A status lamp sits inside a watertight pod, and its light has to reach the control panel above. One part per robot, 50,000 a year.

Take the outside of the pod's lid as zero, on the lamp's axis; mm.
- The lamp's board has its face at -7.5. Keep 1.5 free above it.
- The lid has a 4.15 hole down to -4.7, with a seat 6.4 wide and 1.9 deep at the top for an O-ring, 4 bore by 1.5 cord.
- The panel's column stands over the lid and ends at +1.5. Its bore narrows from 4.5 there to 4.1 at +20.5, and opens to 6.3 above that.
- The panel's surface is at +22.2. Nothing may stand above it.

Outside there is pool water at up to 15 kPa, and sun. The part must stay put without glue.

Light and seal both ask for a smooth, clear rod, so it is moulded in polycarbonate, which is tough enough to be clamped. The grade must be clear and UV-stabilised, as plain polycarbonate yellows in the sun.

The lower end stops at -5.7, 1.8 mm above the board, close to the lamp but not touching it. It starts at 3.2 mm and widens to 4 mm, which leads it through the O-ring. On the 4 mm shank the seat leaves 1.2 mm for a 1.5 mm cord, a squeeze of 20 %.

A collar, 7.8 mm across and 1.5 mm thick, lies on the lid and covers the O-ring's seat. The panel's column traps it from above. Water pressure on the 4 mm shank pushes inward with only about 0.2 N, and the collar takes that too.

Above the collar the rod tapers from 4.2 to 3.7 mm, following the column's bore, and ends at +21.5, just below the panel's surface. The mould parts and is gated at the collar, so no mark lies in the light's way.

The model, in CadQuery:

```python
"""Light pipe, upright on the z axis. The brief's zero, the outside of the pod's lid, lies at z = 77.5 here."""

import cadquery as cq

LID_TOP = 77.5
BOARD_Z = 68.4
BOARD_T = 1.6
STUD_D = 4
LAMP_SEAT = 98

tip, top, r = BOARD_Z + BOARD_T + 1.8, LAMP_SEAT + 1, STUD_D / 2
result = (
    cq.Workplane("XZ")
    .polyline([
        (0, tip),
        (r - 0.4, tip),
        (r, tip + 2.5),
        (r, LID_TOP),
        (3.9, LID_TOP),
        (3.9, LID_TOP + 1.5),
        (2.1, LID_TOP + 1.5),
        (1.85, top - 0.6),
        (1.2, top),
        (0, top),
    ])
    .close()
    .revolve(360, (0, 0, 0), (0, 1, 0))
)
```
